The operator's thumb opens a gauge through this piece, thousands of times a week. Positions are measured outward from the frame's end face.

- It slides in a tube with a 4 mm H7 bore, which reaches from -10.0 to +6.5.
- Inside, its end pushes a lever's rounded heel, which rests at -13.75.
- It must travel 4.0 mm inward and stop there against the tube's outer end. Outward it must stop at the rest position, against the tube's inner end.
- A rubber bellows covers the slide. Its outer cuff, 7.8 mm in the bore and 1.5 mm long, ends at +12 and must be carried along without slipping.
- Thumb force up to 10 N; coolant on the outside.
- A fitter must be able to remove it.
- 1,500 pieces a year.

One turned piece can do everything here: plunger, stops, bellows seat and thumb face. It is free-cutting steel 11SMnPb30, tumbled and chrome-plated for the thumb and the coolant.

The plunger is 3.94 mm across, free in its 4 mm bore, and starts at the lever's heel. Under the head sits an 8.4 mm collar, 1.5 mm long. The bellows' 7.8 mm cuff stretches over it by 0.6 mm and grips. The collar's inner face lies at +10.5, so it meets the tube after 4.0 mm: seat and stop are the same shoulder.

Near the inner end, a 3.2 mm groove takes a standard E-clip. The clip rests against the tube's inner end as the outward stop, and comes off for service. The head is 9.6 mm across and 2.6 mm thick, with a 1.2 mm radius so that no edge presses into the thumb. Total length is 28.35 mm.

The part in CadQuery (millimetres):

```python
"""Button. Z points outward from the plunger's inner end, which rests at -13.75 from the frame's end face."""

import cadquery as cq

JAW = 92.5 / 2
RIGHT = JAW + 55.5
PIVOT_AT = (77, -13.5)
HEEL_D = 6
HEEL = (8, -19.5)
BUTTON_X = PIVOT_AT[0] + HEEL[0] + HEEL_D / 2
BUTTON_D, BUTTON_H, BUTTON_OUT = 9.6, 2.6, 14.6
BUTTON_L = RIGHT + BUTTON_OUT - BUTTON_X
PLUNGER_D = 3.94
CLIP_D = 3.2
CLIP_W = 0.65
TUBE_IN = 10
CLIP_Z = RIGHT - TUBE_IN - BUTTON_X
BOOT_SEAT_D, BOOT_SEAT_L = 8.4, 1.5  # on tube and button
BREAK = 0.3

head = BUTTON_L - BUTTON_H

# plunger with the clip's groove
plunger = (
    cq.Workplane("XY")
    .circle(PLUNGER_D / 2)
    .extrude(CLIP_Z - CLIP_W)
    .faces("<Z")
    .edges()
    .chamfer(BREAK)
    .faces(">Z")
    .workplane()
    .circle(CLIP_D / 2)
    .extrude(CLIP_W)
    .faces(">Z")
    .workplane()
    .circle(PLUNGER_D / 2)
    .extrude(head - BOOT_SEAT_L - CLIP_Z)
)

# boot seat
seat = (
    cq.Workplane("XY", origin=(0, 0, head - BOOT_SEAT_L))
    .circle(BOOT_SEAT_D / 2)
    .extrude(BOOT_SEAT_L)
    .faces("<Z")
    .edges()
    .chamfer(BREAK)
)

# button head
cap = (
    cq.Workplane("XY", origin=(0, 0, head))
    .circle(BUTTON_D / 2)
    .extrude(BUTTON_H)
    .faces(">Z")
    .edges()
    .fillet(1.2)
)

result = plunger.union(seat).union(cap)
```
